Behind a robot's elbow there is a hand-sized opening through which a cable clamp is tightened. It needs a light closure that comes off for service.

Positions are from the point on the rear face level with the elbow axis and in the upright plane of the forearm's axis: across, with plus away from the upper arm, and up.

- The rear face is flat from 90 mm below to 120 mm above. Further down it slopes away forwards by 24°.
- The opening runs from -16 to 72 across and from -66 to 84 up.
- M4 threads lie at -36 and 88 across, each at 84, 0 and -74 up.
- The elbow is swung about at 120°/s, so the screws must stay tight for years.
- It should also cover the upper part of the slope, without rubbing on it.
- Dust and stray spatter, but no load beyond a knock.
- 500 a year, in the robot's colour.

Weight here loads the shoulder drive.

At 500 a year a vacuum-forming tool pays, while an injection mould for a shell this size would not. The hood is ABS with a 2 mm wall, coloured through; stray spatter can mark it. Forming stretches the sheet to about 1.7 times its area, so it must start at about 3.5 mm; 2 mm sheet would end near 1.2 mm.

It is a shallow box, 136 mm wide on the flat and about 37 mm deep there; over the slope it reaches 27 mm further forwards. The sides slope by 7° to 23°, so it lifts off the tool, and 16 mm edge radii keep the sheet from thinning at the corners. The folded shape also makes thin sheet stiff.

Each of the six screws sits in a scallop pressed into the side, where the sheet lies flat on the casting. ABS creeps under a screw head, so the holes are 5.3 mm and take flanged steel sleeves with a 5 mm body; the screws clamp steel.

The rim is routed after forming. It sits on the flat face, then bends with the slope and clears it by 1 mm.

The model, in CadQuery:

```python
"""Elbow hood. The origin is on the elbow axis, 139 mm in front of the brief's datum; X runs forwards, Y across and Z up."""

from math import cos, radians, sin
import cadquery as cq

ELBOW_HOOD_SLEEVE = (4.1, 5, 8.5, 0.6)
ELBOW_REAR = -139
ELBOW_PARTING = 30
ELBOW_KNEE = -90
ELBOW_CHIN = 24
ELBOW_HOOD_NEAR, ELBOW_HOOD_FAR, ELBOW_HOOD_EDGE, ELBOW_HOOD_WALL, SCALLOP_R = -42, 94, 16, 2, 14
ELBOW_HOOD_FACETS = [
    ((ELBOW_REAR, ELBOW_HOOD_NEAR, 0), (-0.42, -1, 0)),
    ((ELBOW_REAR, ELBOW_HOOD_FAR, 0), (-0.2, 1, 0)),
    ((ELBOW_REAR, 0, 116), (-0.12, 0, 1)),
    ((ELBOW_REAR, 0, -143), (-0.4, 0, -1)),
    ((-176, 0, 0), (-1, 0.08, -0.02)),
]
ELBOW_HOOD_SCREWS = [(y, z) for y in (ELBOW_HOOD_NEAR + 6, ELBOW_HOOD_FAR - 6) for z in (84, 0, -74)]
CHIN = cq.Plane(
    origin=(ELBOW_REAR, 0, ELBOW_KNEE),
    xDir=(0, 1, 0),
    normal=(-cos(radians(ELBOW_CHIN)), 0, -sin(radians(ELBOW_CHIN))),
)


def faceted(facets, inset=0):
    """The room behind a set of planes."""
    part = cq.Workplane("XY").box(1800, 1800, 1800)
    for point, normal in facets:
        beyond = (
            cq.Workplane(cq.Plane(origin=point, normal=normal))
            .workplane(offset=-inset)
            .rect(4000, 4000)
            .extrude(2000)
        )
        part = part.cut(beyond)
    return part


def elbow_hood_form(inset):
    floor = ELBOW_REAR - ELBOW_HOOD_WALL
    form = faceted([*ELBOW_HOOD_FACETS, ((-100 + 2 * inset, 0, 0), (1, 0, 0))], inset)
    form = form.edges("not >X").fillet(ELBOW_HOOD_EDGE - inset)
    for y, z in ELBOW_HOOD_SCREWS:  # a scallop for each screw
        r, way = SCALLOP_R + inset, 1 if y > ELBOW_PARTING else -1
        at = cq.Vector(floor + inset, y + way * (SCALLOP_R - 5), z)
        form = form.cut(cq.Workplane(obj=cq.Solid.makeCone(r, r + 2.5, 45, at, cq.Vector(-1, 0, 0))))
    if not inset:
        form = form.edges("|Z").filter(lambda e: abs(e.Center().x - floor) < 0.01).fillet(3.8)
    return form


def elbow_hood_scrap():
    """What is trimmed off the rim, seen from the side: the hood follows the housing's rear face and its chin."""
    chin = CHIN.origin + CHIN.zDir + CHIN.yDir * 90
    knee = CHIN.origin + CHIN.zDir - CHIN.yDir * (CHIN.zDir.x / CHIN.yDir.x)
    return (
        cq.Workplane("XZ")
        .polyline([(ELBOW_REAR, 150), (knee.x, knee.z), (chin.x, chin.z), (-70, chin.z), (-70, 150)])
        .close()
        .extrude(120, both=True)
        .edges(cq.selectors.NearestToPointSelector((knee.x, 0, knee.z)))
        .fillet(12)
    )


screw_holes = (
    cq.Workplane("YZ", origin=(ELBOW_REAR - ELBOW_HOOD_WALL, 0, 0))
    .pushPoints(ELBOW_HOOD_SCREWS)
    .circle((ELBOW_HOOD_SLEEVE[1] + 0.3) / 2)
    .extrude(ELBOW_HOOD_WALL)
)

hood = (
    elbow_hood_form(0)
    .cut(elbow_hood_form(ELBOW_HOOD_WALL))
    .cut(elbow_hood_scrap())
    .cut(screw_holes)
)

result = hood
```
